This plate closes the underside of a toy robot and carries its drive. In mm: z from the floor, x from the centre plane, y back from where the body's halves meet.
- Body opening: 0.2 outside a symmetric outline with corners at x, y = 41, -34; 47.5, 0; 43, 41.5; 21, 41.5; 6, 30.5 (radii 10, 40, 6, 3, 3). Beyond x = 48.4, at y = ±10, the body leaves a gap from z 6.0 to 8.3. The halves close from front and rear.
- Turret: 40 across, turns freely about x 0, y -10.
- Gearbox: two lugs, 1.5 thick, at x ±26, y -10, underside at z 29.3, with 2.85 holes.
- Two idle wheels: 16 across, 5 wide, hubs 10 long, on loose pins of 2 × 16 along x, at x ±30, y 30, z 8. The body holds the pins down from above.
- Load: a 450 g toy, and its drops. 100,000 a year.

Since the body's halves close from front and rear, they can trap the plate without screws. Four tabs, 1.5 mm thick, reach out to x = 51 mm and lie in the gap that the body leaves, with 2.6 mm of overlap.

The plate itself is a shallow ABS tray, injection-moulded, with a 1.5 mm floor and a rim 3.4 mm high. The turret's opening is 42.8 mm across, 1.4 mm clear all round, and a collar stiffens its edge.

The gearbox sits high, so two posts of 5.5 mm rise 23 mm from the floor. Each has a rib 14 mm long against rocking, and takes a 2.6 mm tapping screw. Below the screw they are cored from underneath, so that they don't sink or cool slowly.

Each idler's pin drops into a slot 2.05 mm wide, its bottom at z = 7 mm. Windows of 6.6 × 17 mm let the wheels through. Nothing has to be pressed or threaded in: wheel and pin are laid in from above.

The part in build123d (millimetres):

```python
"""Base. A shallow tray that closes the soles; its four tabs slide under the body's shelves."""

from math import acos, cos, radians, tan
from build123d import *

UP, DOWN = (0, 0, 1), (0, 0, -1)
DRAFT = 1
CORE_DRAFT = 0.6
THIN = 1.5  # the wall of small pieces
PLAY = 0.1
SCREW_L = 10
PILOT_D = 2.15
POST_D = 5.5
TURRET_Y, TURRET_R, TURRET_GAP = -10, 20, 1.4
SHAFT_D = 2
PIN_L = 16
CASE_Z = 29.3
EAR_X = 26
SOLE = [(41, -34, 10), (47.5, 0, 40), (43, 41.5, 6), (21, 41.5, 3), (6, 30.5, 3)]  # the plate's outline at its top, in plan; the body's opening is 0.2 outside it
BASE_Z, BASE_TOP, BASE_TAB_Y, BASE_TAB_X = 4.6, 8, 10, 51
IDLER_X, IDLER_Y, IDLER_R, IDLER_W, IDLER_HUB = 30, 30, 8, 5, 10


def both(half):
    """A symmetric outline from its right half."""
    return [*half, *((-x, z, r) for x, z, r in reversed(half))]


def oblong(w, h, r=0, x=0, z=0):
    return [(x + i * w / 2, z + k * h / 2, r) for i, k in ((-1, -1), (1, -1), (1, 1), (-1, 1))]


def bends(corners):
    """Each corner with its radius, the ways in and out, and the angle that it turns by."""
    points = [Vector(x, z) for x, z, _ in corners]
    for k, point in enumerate(points):
        into, out = (point - points[k - 1]).normalized(), (points[(k + 1) % len(points)] - point).normalized()
        yield point, corners[k][2], into, out, acos(min(into.dot(out), 1)) * (1 if into.cross(out).Z > 0 else -1)


def shrunk(corners, by):
    """The outline moved inward."""
    moved = []
    for point, r, into, out, turn in bends(corners):
        point += Vector(0, 0, 1).cross(into + out) * (by / (1 + cos(turn)))
        moved.append((point.X, point.Y, r and max(r - by * (1 if turn > 0 else -1), min(r, 0.2))))
    return moved


def spans(corners):
    """The outline's arcs and lines in turn, each as its control points with their weights."""
    arcs = [[(p - a * r * tan(abs(t) / 2), 1), (p, cos(t / 2)), (p + b * r * tan(abs(t) / 2), 1)] for p, r, a, b, t in bends(corners)]
    return [span for arc, after in zip(arcs, arcs[1:] + arcs[:1]) for span in (arc, [arc[2], after[0]])]


def outline(corners):
    """The outline as a face on the XY plane."""
    edges = []
    for span in spans(corners):
        (a, _), (b, _) = span[0], span[-1]
        if (b - a).length > 1e-6:
            edges.append(Edge.make_tangent_arc(a, span[1][0] - a, b) if len(span) == 3 else Edge.make_line(a, b))
    return Face(Wire(edges))


def level(y):
    """The sketch plane at y, with x to the right and z up."""
    return Plane.XZ.offset(-y)


def prism(corners, start, end, draft=DRAFT, plane=level):
    """The outline drawn from start to end along y, or along z on Plane.XY.offset. It narrows by the draft, or widens if that is negative."""
    ends = (corners, start), (shrunk(corners, abs(end - start) * tan(radians(draft))), end)
    return Solid.make_loft([plane(at) * outline(c).outer_wire() for c, at in ends], ruled=True)


def upright(corners, start, end, draft=DRAFT):
    return prism(corners, start, end, draft, Plane.XY.offset)


def rod(d, start, way, length, draft=0):
    """A round bar, d across at its start, that widens by the draft."""
    plane = Plane(start, z_dir=way)
    return Solid.make_cone(d / 2, d / 2 + length * tan(radians(draft)), length, plane) if draft else Solid.make_cylinder(d / 2, length, plane)


def pilot(d, mouth, way, depth, draft=CORE_DRAFT):
    """A cored hole with a lead-in. Seats for shafts go without draft."""
    return rod(d, mouth, way, depth, -draft) + rod(d + 0.7, mouth, way, 0.7, -35)


def paired(*solids):
    return [copy for solid in solids for copy in (solid, solid.mirror(Plane.YZ))]


floor = BASE_Z + THIN
with BuildPart() as base:
    add(upright(both(SOLE), BASE_TOP, BASE_Z))
    with BuildSketch(Plane.XY.offset(BASE_TOP)):
        with GridLocations(2 * BASE_TAB_X - 6, 2 * BASE_TAB_Y, 2, 2):
            RectangleRounded(6, 9, 1)
    extrude(amount=-THIN)
    add(upright(shrunk(both(SOLE), THIN), BASE_TOP, floor), mode=Mode.SUBTRACT)
    add(rod(2 * (TURRET_R + TURRET_GAP + THIN + 0.3), (0, TURRET_Y, BASE_TOP), DOWN, BASE_TOP - floor))
    add(paired(rod(POST_D, (EAR_X, TURRET_Y, CASE_Z), DOWN, CASE_Z - floor, CORE_DRAFT)))
    add(paired(upright(oblong(1.2, 14, 0.5, EAR_X, TURRET_Y), CASE_Z - 6, floor, -CORE_DRAFT)))
    add(paired(pilot(PILOT_D, (EAR_X, TURRET_Y, CASE_Z), DOWN, SCREW_L), rod(POST_D - 2.2, (EAR_X, TURRET_Y, BASE_Z), UP, CASE_Z - BASE_Z - SCREW_L - THIN, -DRAFT)), mode=Mode.SUBTRACT)
    add(rod(2 * (TURRET_R + TURRET_GAP), (0, TURRET_Y, BASE_TOP), DOWN, 5, DRAFT), mode=Mode.SUBTRACT)
    # Each idler's pin lies in a cradle, and the body holds it down from above
    add(paired(upright(oblong(PIN_L + 2.8, 5, 0.6, IDLER_X, IDLER_Y), IDLER_R + SHAFT_D / 2, floor, -DRAFT)))
    add(paired(upright(oblong(PIN_L + 2 * PLAY, SHAFT_D + PLAY / 2, 0, IDLER_X, IDLER_Y), IDLER_R - SHAFT_D / 2, IDLER_R + 2, 0)), mode=Mode.SUBTRACT)
    add(paired(upright(oblong(IDLER_HUB + 4 * PLAY, 7, 0, IDLER_X, IDLER_Y), BASE_Z, IDLER_R + 2, -DRAFT)), mode=Mode.SUBTRACT)
    add(paired(upright(oblong(IDLER_W + 1.6, 2 * IDLER_R + 1, 1, IDLER_X, IDLER_Y), BASE_Z, IDLER_R + 2, -DRAFT)), mode=Mode.SUBTRACT)

result = base.part
```
